At the nose of a patrol robot, an enclosure ahead of the battery bay carries both front wheels, the charging contacts and two forward sensors, in rain, 100 times a year. Measured from the road under the robot's centre (x rearward, z up, mm), it joins a cover plate at z 261.5 and the bay's wall at x -220; each wheel bracket sits at y ±115 on four M8 bolts in a 60 square about x -360, z 212, and brings 580 N from a wheel 160 further out. On the front face at x -445 come a contact block with M5 screws at y ±71, z 186, and live 7 mm hexagon pillars passing through at y ±33, and two sensors behind the wall at y ±60, z 232, each with a 52 x 22 window between M4 screws 68 apart; an M12 drain goes in the floor at x -400.

The wheel load sets the sheet. 580 N at 160 mm is 93 N m, which pulls about 770 N on each of the two lower bolts, 60 mm below the upper ones. I take 3 mm S235, cut by laser and folded.

One blank gives the floor, both sides and the front wall. It stays open at the top and the rear, where the cover plate and the bay close it, so only the front corners and the joints to those neighbours need welding. The floor lies at z 157, which leaves 101.5 mm of height inside.

The pillars are live, so they pass through 20 mm holes that leave 6 mm all round. The sensors' windows get cut-outs of 53 x 23, half a millimetre larger on each side, with 4.5 mm holes for their screws. The contact block's screws get 6.4 mm holes for press-in nuts, because the wall's inner face is hard to reach with a spanner. The drain has a 12.2 mm hole.

CAD program (build123d, mm):

```python
"""Front box."""

import math
from build123d import *

SIDES = (-1, 1)
CLEAR = {3: 3.4, 4: 4.5, 5: 5.5, 8: 9}  # clearance holes, ISO 273 medium
CLINCH = {3: (4.2, 6.3, 1.5), 4: (5.4, 7.9, 2), 5: (6.4, 8.7, 2)}  # self-clinching nuts: hole, body, height
SEAM = 0.2  # root gap of a welded seam


def grid(dx, dy):
    """The corners of a rectangle about the origin."""
    return [(i * dx / 2, j * dy / 2) for i in SIDES for j in SIDES]


WHEELBASE = 720
AXLE_X = WHEELBASE / 2
BELLY, BASE_TOP, BASE_T = 157, 263, 1.5
BASE_UNDER = BASE_TOP - BASE_T
BOX_END, BOX_Y, BOX_T = 445, 115, 3
BAY_X = 220
DRAIN_D, DRAINS = 12, {"Bay": (80, 185), "Front box": (-400, 0), "Rear box": (422, 0)}  # a breather drain in each floor
CONTACT_Z = 186
CONTACT_Y = 33
BLOCK_SCREW_Y = 71
PILLAR_HOLE = 20
TRACK_SENSOR_AT = (60, 232)
SENSOR_EYE, SENSOR_EYE_R, SENSOR_PLAY = (52, 22, 4), 3, 0.5  # its raised window, and the play round it in the wall
SENSOR_SCREWS = [(side * 34, 0) for side in SIDES]
BRACKET_BOLT_Z, BRACKET_BOLTS = 212, grid(60, 60)
FLIP = Rot(180, 0, 0)


def seat(origin, out=(0, 0, 1), x=None):
    x = x or ((1, 0, 0) if abs(Vector(out).X) < 1e-9 else Vector(0, 0, 1).cross(Vector(out)))
    return Plane(origin, x_dir=x, z_dir=out).location


def spots(place, points, z=0):
    return [place * Pos(x, y, z) for x, y in points]


def wall_seat(x, side, z):
    """On a wall across y at x, with its own y upward."""
    return seat((x, 0, z), (side, 0, 0))


CONTACT_SEAT = wall_seat(-BOX_END, -1, CONTACT_Z)
TRACK_SENSOR_SEATS = [wall_seat(-BOX_END, -1, TRACK_SENSOR_AT[1]) * Pos(-side * TRACK_SENSOR_AT[0], 0) for side in SIDES]
DRAIN_SEATS = {piece: Pos(*at, BELLY) * FLIP for piece, at in DRAINS.items()}
CONTACT_AXES = [(side * CONTACT_Y, 0) for side in SIDES]
BLOCK_SCREWS = [(-BLOCK_SCREW_Y, 0), (BLOCK_SCREW_Y, 0)]


def bracket_bolts(end, side):
    return spots(seat((end * AXLE_X, side * BOX_Y, BRACKET_BOLT_Z), (0, side, 0)), BRACKET_BOLTS)


def rounded(size, radius, z=0):
    with BuildSketch(Plane.XY.offset(z)) as sketch:
        RectangleRounded(size[0], size[1], radius)
    return sketch.sketch


def pierce(d, places, depth=4):
    """Round holes, to a depth on both sides of each place."""
    with Locations(*places):
        Cylinder(d / 2, 2 * depth, mode=Mode.SUBTRACT)


def window(size, radius, place, depth=4):
    extrude(place * rounded(size, radius), depth, both=True, mode=Mode.SUBTRACT)


def sensor_holes(places):
    """Cut-outs for a track sensor's window and its two screws."""
    for place in places:
        window([size + 2 * SENSOR_PLAY for size in SENSOR_EYE[:2]], SENSOR_EYE_R + SENSOR_PLAY, place)
        pierce(CLEAR[4], spots(place, SENSOR_SCREWS))


def fold(t, *facets, beside=()):
    """Sheet of thickness t behind flat facets, bent to an inside radius of t.

    The first facet's corners run anticlockwise as seen from outside. Each further facet is bent from the first
    earlier one that shares an edge with it; any other shared edge is a seam, left open for its weld, as are the
    edges shared with the facets of a piece `beside` it.
    """
    facets, beside = ([[Vector(p) for p in f] for f in group] for group in (facets, beside))
    edges = lambda f: list(zip(f, f[1:] + f[:1]))
    way = lambda f, i: (f[(i + 1) % len(f)] - f[i]).normalized()
    normal = lambda f: sum((a.cross(b) for a, b in edges(f)), Vector()).normalized()

    def shared(f, g):
        for i, (a, b) in enumerate(edges(f)):
            for j, ends in enumerate(edges(g)):
                low, high = sorted((p - a).dot(way(f, i)) for p in ends)
                if all((p - a).cross(way(f, i)).length < 1e-5 for p in ends) and min(high, (b - a).length) - max(low, 0) > 1:
                    return i, j

    setback, bends = [[0] * len(f) for f in facets], []
    for k, child in enumerate(facets):
        for other in (f for f in beside if shared(child, f)):
            setback[k][shared(child, other)[0]] = t * math.tan(math.acos(abs(normal(child).dot(normal(other)))) / 2) + SEAM / 8
        for count, m in enumerate([m for m in range(k) if shared(facets[m], child)]):
            i, j = shared(facets[m], child)
            if way(facets[m], i).dot(way(child, j)) > 0:
                child.reverse()
                i, j = shared(facets[m], child)
            turn = math.atan2(normal(facets[m]).cross(normal(child)).dot(way(facets[m], i)), normal(facets[m]).dot(normal(child)))
            if count:
                setback[m][i] = setback[k][j] = t * math.tan(turn / 2) + SEAM / 2
            else:
                setback[m][i] = setback[k][j] = (2 * t if turn > 0 else t) * math.tan(abs(turn) / 2)
                bends.append((m, i, k, j, turn))
    flats = [[p + (way(f, i) * s[i - 1] - way(f, i - 1) * s[i]) / way(f, i - 1).cross(way(f, i)).dot(normal(f)) for i, p in enumerate(f)] for f, s in zip(facets, setback)]
    solids = [Solid.extrude(Face(Wire.make_polygon(f)), normal(f) * -t) for f in flats]
    for m, i, k, j, turn in bends:
        (a, b), u, n = edges(flats[m])[i], way(flats[m], i), normal(flats[m])
        low, high = sorted((p - a).dot(u) for p in edges(flats[k])[j])
        a, b = a + u * max(low, 0), a + u * min(high, (b - a).length)
        axis = Axis(a - n * 2 * t, u) if turn > 0 else Axis(a + n * t, -u)
        solids.append(Solid.revolve(Face(Wire.make_polygon([a, b, b - n * t, a - n * t])), math.degrees(abs(turn)), axis))
    return solids[0].fuse(*solids[1:]).clean()


def trough(t, near, far, half, place):
    """Floor, two side walls and an end wall that reach up to the base plate; open at `near`."""
    point = lambda u, v, z: (place * Pos(u, v, z)).position
    floor = [point(near, half, BELLY), point(far, half, BELLY), point(far, -half, BELLY), point(near, -half, BELLY)]
    walls = [[a, b, Vector(b.X, b.Y, BASE_UNDER), Vector(a.X, a.Y, BASE_UNDER)] for a, b in zip(floor, floor[1:])]
    return fold(t, floor, *walls)


with BuildPart() as box:
    add(trough(BOX_T, BAY_X, BOX_END, BOX_Y, Rot(0, 0, 180)))
    pierce(CLEAR[8], bracket_bolts(-1, -1) + bracket_bolts(-1, 1))
    pierce(CLINCH[5][0], spots(CONTACT_SEAT, BLOCK_SCREWS))
    pierce(PILLAR_HOLE, spots(CONTACT_SEAT, CONTACT_AXES))  # wide of the live pillars
    sensor_holes(TRACK_SENSOR_SEATS)
    pierce(DRAIN_D + 0.2, [DRAIN_SEATS["Front box"]])

result = box.part
```
